Most of the power equipment of a UV-C tower, about 3.4 kg, hangs under this carrier, which is wired on the bench and then lifted into the base from below; 20 a year. Taking the tower's axis as datum and angles from the front, it hangs on M4 studs 80 and 228 mm out at 60 and 300 degrees and 131 and 215 mm out at 180 degrees, and must pass an opening whose three long sides lie 193 mm and short sides 250 mm from the axis, with front panel devices reaching in to 168 mm and a 30 mm wide key switch on the rear wall to 211 mm, 52 mm left of the middle. On the right rear wall, 152 mm from its middle toward the front, a fuse reaches in to 181 mm and the mains switch's tabs to 189 mm; earth studs point down from the base's top 170 mm in front of the axis. It carries four warm ballasts (280 x 30 mm, screws 265 mm apart) in pairs 144 and 175 mm out along the rear walls, a heat-sensitive battery (156 x 70 mm), a power supply, a modem and a 200 x 88 mm circuit board, and lets plugged leads drop through at the axis and 104 mm to either side.

Lifting it in decides the outline. The long sides stand 191 mm from the axis and pass the opening with 2 mm to spare; the short sides stand at 240 mm. Most of the front is cut back to 150 mm to clear the panel devices, and a tongue stays at the right front corner to hold wires. A notch 40 mm wide lets the tray come up past the key switch, and another at the right, cut 54 mm wide and running out past the tray's corner, clears the fuse and the mains switch. The switch with its wires on sets that width: its push-on terminals, about 8 mm wide, would overlap the edge of a 48 mm notch by 0.5 mm, and 54 mm leaves them 2.5 mm. The nearest ballast nut then sits 7.5 mm from the edge, where an M4 clinch nut needs about 7 mm.

With 3.4 kg on six studs, flat 2 mm aluminium is enough, so the laser makes it without a bend. Holes for clinch nuts and standoffs let everything be screwed on from one side.

The battery bears on a rim 8 to 9 mm wide round a 140 x 52 mm window, which takes away two thirds of its seat, so that less of the ballasts' heat is conducted into it; the rim still passes some. Three large holes take grommets for the leads, and the 7 mm stud holes leave room to align the tray.

The part in CadQuery (millimetres):

```python
"""Equipment tray."""

import math
import cadquery as cq

LONG_WALLS = FRONT, REAR_RIGHT, REAR_LEFT = 0, 120, 240
SHORT_WALLS = RIGHT, REAR, LEFT = 60, 180, 300
LONG_APOTHEM, SHORT_APOTHEM = 215, 258
GLAND_TURNS = (90, 270)
GLAND_R = 104
CLINCH_HOLE = {3: 4.2, 4: 5.4}
FUSE_AT = (-152, 58)
KEY_AT = (52, 112)
GROMMET_PLAY = 0.2
TRAY_T = 2
TRAY_APOTHEMS = (191, 240)
TRAY_FRONT = 150
TRAY_TONGUE = 155
TRAY_HOLE = 7
MAST_GROMMET = (40, 32, 48)
TRAY_GROMMET = (25, 19, 31)
TRAY_STUD_R = {RIGHT: (80, 228), REAR: (131, 215), LEFT: (80, 228)}
KEY_NOTCH, FUSE_NOTCH = (40, 53), (54, 45)  # wide, and deep from the wall; the second clears the mains switch's push-on terminals too
BALLAST_SCREWS = 265
BALLAST_ROWS = (144, 175)
BATTERY_SCREWS = (104, 86, 2, 2)
BATTERY_AT = (0, 62)
BATTERY_WINDOW = (140, 52)
SUPPLY_SCREWS = (144, 60, 2, 2)
SUPPLY_AT = (106, -105)
MODEM_SCREWS = (74, 0, 2, 1)
MODEM_AT = (0, 163)
BOARD_HOLES = (95, 78, 3, 2)
BOARD_AT = (-78, -105)
SADDLE_HOLE = 4.8
SADDLES = {"right lamps": ("Tall saddle", 138, -24, -90), "left lamps": ("Tall saddle", -138, -24, 90),  # kind, place on the tray, turn
           "right feeds": ("Wire saddle", 88, -24, -70), "left feeds": ("Wire saddle", -88, -24, 70),
           "inlet": ("Wire saddle", 174, -158, -50), "switch": ("Wire saddle", 214, -80, -20),
           "key": ("Wire saddle", -58, 143, 155), "rear": ("Wire saddle", -112, 48, 160),
           "board": ("Low saddle", -125, -12, 185), "battery": ("Low saddle", 31.5, -25, 180)}


def around(turn, radius, along=0):
    """Point at a radius toward a wall, and some way along that wall."""
    a = math.radians(turn)
    return (along * math.cos(a) + radius * math.sin(a), along * math.sin(a) - radius * math.cos(a))


def grid(at, dx, dy, nx, ny):
    """Points of a grid centred on a place."""
    return [(at[0] + (i - (nx - 1) / 2) * dx, at[1] + (j - (ny - 1) / 2) * dy) for i in range(nx) for j in range(ny)]


def half_side(apothem, neighbour):
    """Half the length of a hexagon's side, from its own apothem and its neighbours'."""
    return (neighbour - apothem / 2) / math.sin(math.radians(60))


def hexagon(long, short):
    """Corners of a triangle with its tips cut off, one long side toward the front."""
    return [around(turn, long, side * half_side(long, short)) for turn in LONG_WALLS for side in (-1, 1)]


GLANDS = [around(turn, GLAND_R) for turn in GLAND_TURNS]
TRAY_FIXINGS = [around(turn, radius) for turn, radii in TRAY_STUD_R.items() for radius in radii]
EQUIPMENT_FIXINGS = [*(around(turn, row, side * BALLAST_SCREWS / 2) for turn in (REAR_RIGHT, REAR_LEFT) for row in BALLAST_ROWS for side in (-1, 1)),
                     *grid(MODEM_AT, *MODEM_SCREWS), *grid(SUPPLY_AT, *SUPPLY_SCREWS), *grid(BATTERY_AT, *BATTERY_SCREWS)]
BOARD_FIXINGS = grid(BOARD_AT, *BOARD_HOLES)

tray = cq.Workplane("XY").polyline(hexagon(*TRAY_APOTHEMS)).close().extrude(TRAY_T)

# room for the panel parts and the earth studs; a tongue stays to hold the inlet's wires
front = (
    cq.Workplane("XY")
    .box(2 * SHORT_APOTHEM, TRAY_FRONT, TRAY_T, centered=False)
    .translate((TRAY_TONGUE - 2 * SHORT_APOTHEM, -2 * TRAY_FRONT, 0))
)
tray = tray.cut(front)

# the tray comes up past key switch, fuse and mains switch
for turn, apothem, along, (wide, deep) in (
    (REAR, SHORT_APOTHEM, KEY_AT[0], KEY_NOTCH),
    (REAR_RIGHT, LONG_APOTHEM, FUSE_AT[0] - 15, FUSE_NOTCH),
):
    notch = (
        cq.Workplane("XY")
        .box(wide, deep, TRAY_T, centered=(True, False, False))
        .translate((along, -apothem, 0))
        .rotate((0, 0, 0), (0, 0, 1), turn)
    )
    tray = tray.cut(notch)

tray = tray.edges("|Z").fillet(4)

# lets less of the ballasts' heat into the battery, which bears on its rim only
window = (
    cq.Workplane("XY", origin=(*BATTERY_AT, 0))
    .rect(*BATTERY_WINDOW)
    .extrude(TRAY_T)
    .edges("|Z")
    .fillet(10)
)
tray = tray.cut(window)

for points, diameter in (
    ([(0, 0)], MAST_GROMMET[0] + GROMMET_PLAY),  # the tower's leads drop straight through three grommets
    (GLANDS, TRAY_GROMMET[0] + GROMMET_PLAY),
    ([(x, y) for _, x, y, _ in SADDLES.values()], SADDLE_HOLE),
    (TRAY_FIXINGS, TRAY_HOLE),
    (EQUIPMENT_FIXINGS, CLINCH_HOLE[4]),
    (BOARD_FIXINGS, CLINCH_HOLE[3]),
):
    holes = cq.Workplane("XY").pushPoints(points).circle(diameter / 2).extrude(TRAY_T)
    tray = tray.cut(holes)

result = tray
```
